- Job: closes a robot vacuum's removable dust bin and leads filtered air to the fan.
- Datum: floor under the robot's middle; x left, y rearward, z up, mm.
- Bin outline: x ±100, front y 62.6, rear arc of radius 169.5 about y −12, notch x ±17.5 behind y 134. Rim at z 53; a seal fills z 52 to 55 before squeezing and pushes up with about 9 N.
- Hinge: 2 mm pins at y 60.1, z 55, in lugs 10.3 apart round x ±85; opens 180°.
- Catches on the bin's sides: y 102, 8 wide, flat underside at z 41, out to x 101.15.
- Air port: x −56 to −16, z 59.5 to 68.5; foam 4 thick ends at y 62.85.
- Filter carrier: screws up to z 56.8 at (±80, 75), (±72, 116).
- Robot's bay: x ±107, lintel z 74.
- Suction 1,500 Pa; rinsed often. 100,000 a year.

The lid is a hood of ABS, 1.8 thick, moulded with its open side down; slides form the air port, hinge holes and side tabs. Its top is at 73.5, so it passes the lintel by 0.5. That leaves about 15 of height above the filter carrier for air to reach the port.

A narrow bead round the port presses 1.5 into the 4 mm foam. A full-width face would need far more push to seat the bin.

Two tabs hold the lid down on its seal. They are 16 wide and 1.6 thick, each with a window that drops over a catch. Clearing the catch bends a tab about 1 over a length of 14, a strain of 1.5 × 1.6 × 1 / 14² = 1.2 %, which ABS takes repeatedly if the root is rounded. The inner corner where each tab meets the lid, at z 55, lies on the stretched side and, left sharp, would be liable to crack with use, so it has a radius of 0.5. The flared ends lead the tabs over the catches and give a fingertip something to pull.

Gussets above the hinge knuckles carry the lid when it lies open. Thin fins at the rear corners close the bay beside the bin.

The model, in CadQuery:

```python
"""Bin lid."""

import math
import cadquery as cq

THIN = 1.8
DRAFT, DEEP = 1, 0.6                    # degrees, on low and on tall walls
REAR_R, REAR_Y = 169.5, -12             # the arc in which bin and lid end at the rear
SMALL = (1.75, 2.4, 4.8)
BAY_X = 107
AIR_PORT = (-56, -16, 59.5, 68.5)
BEAD_W = 1.2
BEAD_H = 1.6
BIN_X = 100
BIN_Y = 62.6
BIN_TOP = 55
LID_TOP = 73.5
HINGE_Y = 60.1
HINGE_X = 85
TAB_X = BIN_X + 0.1
TAB_Y = 102
TAB_ROOT = 0.5                          # radius of the tabs' inner corner, which bending stretches
BARB_Z = 41
BARB_W = 8
FRAME_SCREWS = [(80, 75), (72, 116)]
POCKET_X = 17.5
POCKET_Y = 134
SIDES = (1, -1)


def pairs(*places):
    """Each place on the left and on the right."""
    return [(side * x, y) for x, y in places for side in SIDES]


def bin_plan(more=0):
    front, pocket = BIN_Y - more, POCKET_Y + more
    return (
        cq.Sketch()
        .push([(0, REAR_Y)]).circle(REAR_R + more)
        .push([(0, (front + 170) / 2)]).rect(2 * (BIN_X + more), 170 - front, mode="i")
        .push([(0, (pocket + 170) / 2)]).rect(2 * (POCKET_X - more), 170 - pocket, mode="s")
        .reset().vertices().fillet(3)
    )


def corner_fin(more=0):
    """It closes the bay beside the bin, where the lid's tabs need room."""
    x0, x1 = BIN_X - 4, BAY_X - 0.4
    return (
        cq.Sketch()
        .push([(0, REAR_Y)]).circle(REAR_R + more).circle(REAR_R + more - 2.2, mode="s")
        .push([((x0 + x1) / 2, 135)]).rect(x1 - x0, 70, mode="i")
        .reset()
    )


def port_block(y0, y1, r, more=0):
    """A rounded block around the air port, from y0 forward to y1."""
    x0, x1, z0, z1 = AIR_PORT
    return (
        cq.Workplane("XZ", origin=((x0 + x1) / 2, y0, (z0 + z1) / 2))
        .rect(x1 - x0 + 2 * more, z1 - z0 + 2 * more)
        .extrude(y0 - y1)
        .edges("|Y").fillet(r)
    )


def both_sides(body, feature):
    return body.union(feature).union(feature.mirror("YZ"))


# Shell
lid = cq.Workplane("XY", origin=(0, 0, BIN_TOP)).placeSketch(bin_plan(-0.35)).extrude(LID_TOP - BIN_TOP, taper=DEEP)
fin = cq.Workplane("XY", origin=(0, 0, BIN_TOP)).placeSketch(corner_fin(-0.4)).extrude(LID_TOP - BIN_TOP, taper=DEEP)
cavity = (
    cq.Workplane("XY", origin=(0, 0, BIN_TOP))
    .placeSketch(bin_plan(-0.35 - THIN))
    .extrude(LID_TOP - THIN - BIN_TOP, taper=DEEP)
)
lid = both_sides(lid, fin).cut(cavity)

# Screw posts, with cored holes for tapping screws and a lead-in
mouth, floor, top = BIN_TOP + THIN, LID_TOP - THIN, LID_TOP - 1
r = SMALL[0] / 2 + 0.03
post_r = (SMALL[2] + 0.3) / 2
post = (
    cq.Workplane("XZ")
    .polyline([
        (r + 0.3, mouth),
        (post_r - (top - mouth) * math.tan(math.radians(DEEP)), mouth),
        (post_r, top),
        (0, top),
        (0, floor),
        (r - (floor - mouth) / 100, floor),
        (r, mouth + 0.3),
    ])
    .close()
    .revolve(360, (0, 0, 0), (0, 1, 0))
)
for x, y in pairs(*FRAME_SCREWS):
    lid = lid.union(post.translate((x, y, 0)))

# Hinges
hinge_w = 2 * 4.7
hinge_side = cq.Workplane("YZ", origin=(HINGE_X - hinge_w / 2, 0, 0))
gusset = (  # a gusset for the open lid's weight
    cq.Workplane("XY", origin=(HINGE_X, 60, BIN_TOP + 2))
    .rect(hinge_w, 10)
    .extrude(LID_TOP - BIN_TOP - 2, taper=DRAFT)
    .intersect(
        cq.Workplane("YZ")
        .polyline([(HINGE_Y - 0.5, BIN_TOP + 2), (64, BIN_TOP + 2), (64, LID_TOP - 2)])
        .close()
        .extrude(200)
    )
)
arm = (
    hinge_side
    .moveTo((HINGE_Y + 64) / 2, BIN_TOP + 1.25)
    .rect(64 - HINGE_Y, 2.5)
    .extrude(hinge_w)
)
pin_hole = hinge_side.moveTo(HINGE_Y, BIN_TOP).circle(2.15 / 2).extrude(hinge_w)
hinge = (
    hinge_side
    .moveTo(HINGE_Y, BIN_TOP)
    .circle(2.5)
    .extrude(hinge_w)
    .union(arm)
    .union(gusset)
    .cut(pin_hole)
)
lid = both_sides(lid, hinge)

# Tabs with a rounded root; their flared end leads them over the barb, and takes a fingertip
tab_base = (
    cq.Workplane("XY", origin=((BIN_X - 1 + TAB_X + 1.6) / 2, TAB_Y, BIN_TOP))
    .rect(TAB_X + 1.6 - (BIN_X - 1), 2 * BARB_W)
    .extrude(3, taper=DEEP)
)
knee, root = BARB_Z - 1.5, BIN_TOP + 0.01  # the curve starts just inside the lid, so that it doesn't run out in a feather edge
tab_window = cq.Workplane("XY", origin=(TAB_X, TAB_Y, BARB_Z + 2.1)).box(20, BARB_W + 1, 4.2)
tab = (
    cq.Workplane("XZ", origin=(0, TAB_Y + BARB_W, 0))
    .polyline([
        (TAB_X - 1, root),
        (TAB_X - 1, root + 1),
        (TAB_X + 1.6, root + 1),
        (TAB_X + 1.6, knee + 0.7),
        (BAY_X - 0.5, knee - 3.6),
        (BAY_X - 1.6, knee - 4.8),
        (TAB_X + 0.16, knee),
        (TAB_X, root),
    ])
    .close()
    .extrude(2 * BARB_W)
    .edges(cq.selectors.NearestToPointSelector((TAB_X, TAB_Y, root)))
    .fillet(TAB_ROOT)
    .intersect(cq.Workplane("XY").box(BAY_X, 170, BIN_TOP, centered=False))
    .cut(tab_window)
)
lid = both_sides(lid, tab_base)
lid = both_sides(lid, tab)

# Air port
face = BIN_Y + 0.35
bead = port_block(face + 1, face - BEAD_H, 2 + BEAD_W, 1 + BEAD_W).cut(port_block(face + 2, face - BEAD_H - 1, 2, 1))
lid = lid.union(bead).cut(port_block(BIN_Y + 3, BIN_Y - 1, 1))

result = lid
```
